Four of a cargo drone's landing legs lean outward, and each needs a holder at its top.

- Above: a flat, level plate with a round end 54 mm across. Three M6 screws come down through it on a 14 mm radius, 120° apart, one of them on the side to which the leg leans. They reach 10 mm below the plate.
- Below: a round tube, 40 mm outside with a 2 mm wall, at 19.35° to the vertical. Its axis meets the plate at the centre of the screws.
- Hard landing: 2,060 N upward and 136 N·m at the plate.
- The leg must be replaceable, and must not drop out when the aircraft lifts off.
- Room along the leg: 300 mm down to the next fitting.
- Mud, rain, vibration.
- 160 a year.

The lean is built into the foot: a straight cup, cut off at 19.35°, turns a level plate into a slanted leg without a wedge or a weld. I mill it from 7075-T6.

The cup is 48 mm outside on a 40.2 mm bore, and holds the leg over 56 mm so that the landing moment is spread along the tube. The solid floor is 24 mm thick on the axis. It needs that on the leaning side, where the slanted face comes closest to the bore: a 14 mm thread and its core hole still end about 2.5 mm short.

If one screw alone resists 136 N·m over the 39 mm to the far edge of the foot, it pulls with 3.5 kN, which an M6 can take.

A 2 mm slit and two M4 screws grip the leg. The screws stand 58 and 72 mm from the foot, near the mouth, because the slit lets the cup close there.

The model, in build123d:

```python
"""Splayed socket. The leg leaves along +z; the foot, through the origin, is cut at the leg's splay."""

import math
from build123d import *

ARM_Z = 808
FIT = 0.2  # a clamp's bore over its drawn tube; the screws take it up
SLIT = 2
LEAD_IN = 0.8
PITCH = {3: 0.5, 4: 0.7, 5: 0.8, 6: 1.0, 8: 1.25, 10: 1.5, 12: 1.75}
CLEAR = {3: 3.4, 4: 4.5, 5: 5.5, 6: 6.6}
HEAD_SEAT = {4: 8, 5: 9.5}
PLATE_T, BODY_GAP = 3, 104
DECK_Z = ARM_Z - BODY_GAP / 2
BELLY_Z = DECK_Z - PLATE_T
SAW_D, SAW_OFF = 63, 9  # the slitting saw, and how far its centre stays off an ear
GEAR_D = 40
LEG_R = 505
SHOE_T = 10
SHOE_SCREWS = 14
CUP_D, CUP_FLOOR, CUP_L, CUP_EAR, CUP_SCREWS, CUP_SCREW_Y, CUP_FILLET, CUP_SAW = 48, 24, 80, (16, 36), (58, 72), 29, 8.5, 45  # the screws stand near the mouth, where the slit lets the socket close
CUP_THREAD, CUP_SEAT, CUP_SAW_Y = 14, 7, CUP_EAR[1] + SAW_OFF
TEE_D = 48
SKID_Z = TEE_D / 2
HIP_Z = BELLY_Z - SHOE_T
HIP_X = LEG_R * math.cos(math.radians(60))
SPLAY = math.degrees(math.atan2(LEG_R - HIP_X, HIP_Z - SKID_Z))
DOWN = (Align.CENTER, Align.CENTER, Align.MAX)
FOOT = (Align.CENTER, Align.MIN)


def polar(r, angle):
    return r * math.cos(math.radians(angle)), r * math.sin(math.radians(angle))


def on_circle(sketch, d):
    """The corners where ribs and ears meet a ring of that diameter."""
    return [v for v in sketch.vertices() if abs(math.hypot(v.X, v.Y) - d / 2) < 1e-4 and sum(e.geom_type == GeomType.LINE and e.distance_to(v) < 1e-4 for e in sketch.edges()) == 1]


def facing(x, y, z, way):
    return Plane((x, y, z), z_dir=way).location


def hole(d, depth):
    Cylinder(d / 2, depth, align=DOWN, mode=Mode.SUBTRACT)


def blind_thread(d, depth):
    hole(d, depth)
    hole(d - PITCH[d], depth + 3 * PITCH[d])


def lead_in(d):
    Cone(d / 2, d / 2 + LEAD_IN, LEAD_IN, align=DOWN, mode=Mode.SUBTRACT)


def cup_face(angle):
    c, s = polar(1, angle)
    return Plane((0, 0, 0), x_dir=(c, 0, s), z_dir=(s, 0, -c))


def cup_section():
    with BuildSketch(Plane.XY.offset(CUP_L)) as section:
        Circle(CUP_D / 2)
        Rectangle(*CUP_EAR, align=FOOT)
        fillet(on_circle(section, CUP_D), CUP_FILLET)
    return section.sketch


angle = SPLAY

with BuildPart() as cup:
    extrude(cup_section(), amount=-CUP_L - CUP_D / 2)
    split(bisect_by=cup_face(angle), keep=Keep.BOTTOM)
    with Locations((0, 0, CUP_L)):
        hole(GEAR_D + FIT, CUP_L - CUP_FLOOR)
        lead_in(GEAR_D + FIT)
    with Locations(cup_face(angle).location), PolarLocations(SHOE_SCREWS, 3):
        blind_thread(6, CUP_THREAD)
    with BuildSketch(Plane.YZ):
        SlotCenterPoint((CUP_SAW_Y, CUP_L), (CUP_SAW_Y, CUP_SAW), SAW_D)
    extrude(amount=SLIT / 2, both=True, mode=Mode.SUBTRACT)
    with Locations([facing(CUP_EAR[0], CUP_SCREW_Y, z, (1, 0, 0)) for z in CUP_SCREWS]):
        hole(HEAD_SEAT[4], CUP_EAR[0] - CUP_SEAT)
        hole(CLEAR[4], CUP_EAR[0])
        hole(4, 2 * CUP_EAR[0])

result = cup.part
```
